Needed: 12,000 a year of the piece that keeps a motor's front bearing against its shoulder. Datum is the bearing's rear face.

- Bearing: 62 mm outside, in an aluminium hub whose end face lies 0.15 mm ahead of the datum. Only the outer ring may be touched.
- The hub has four M3 threads on a 71 mm circle, at 45° to the axes.
- A 38 mm shaft collar turns in the middle.
- Behind: cast resin leaves a circle of 83 mm down to 3.5 mm from the datum, then 79 mm. A spinning ring 76 mm across starts at 9 mm, so screw heads and lock washers (4 mm together) must end before it.
- Axial load 98 N rearward, either sense of rotation.
- Dry, inside a closed motor; no loose burrs.

The load is small and the room behind is short, so a flat ring will do. I blank it from 3 mm C45, drill it in a jig, tumble off the burrs and zinc plate it.

The bore is 55 mm. The ring so overlaps the bearing by 3.5 mm a side, on the outer ring only, and stays well clear of the collar. The outside is 72 mm, with four lobes of 5 mm radius round the 3.4 mm screw holes. The lobes reach 40.5 mm from the axis, 1 mm inside the resin's opening. A full disc of that size would only add steel between the screws.

With 3 mm of plate and 4 mm of washer and head, the screws end 7 mm behind the datum, 2 mm before the spinning ring. Since the hub face stands back by 0.15 mm, the plate meets the bearing first as the screws are tightened.

CAD program (OpenSCAD, mm):

```openscad
// Bearing clamp.

$fn = 192;

eps = 0.01;

CLEARANCE_M3 = 3.4;
CLAMP_R = 35.5;
CLAMP_T = 3;
CLAMP_D = 72;
CLAMP_BORE = 55;
CLAMP_LOBE = 5;
CLAMP_FILLET = 3;

module ring_of(r, count, first = 0) {
    for (k = [0 : count - 1])
        rotate(first + k * 360 / count)
            translate([r, 0])
                children();
}

module outline() {
    offset(r = -CLAMP_FILLET)
        offset(delta = CLAMP_FILLET)
            union() {
                circle(d = CLAMP_D);
                ring_of(CLAMP_R, 4, 45)
                    circle(r = CLAMP_LOBE);
            }
}

module clamp() {
    difference() {
        linear_extrude(height = CLAMP_T)
            outline();
        translate([0, 0, -eps])
            linear_extrude(height = CLAMP_T + 2 * eps) {
                circle(d = CLAMP_BORE);
                ring_of(CLAMP_R, 4, 45)
                    circle(d = CLEARANCE_M3);
            }
    }
}

clamp();
```
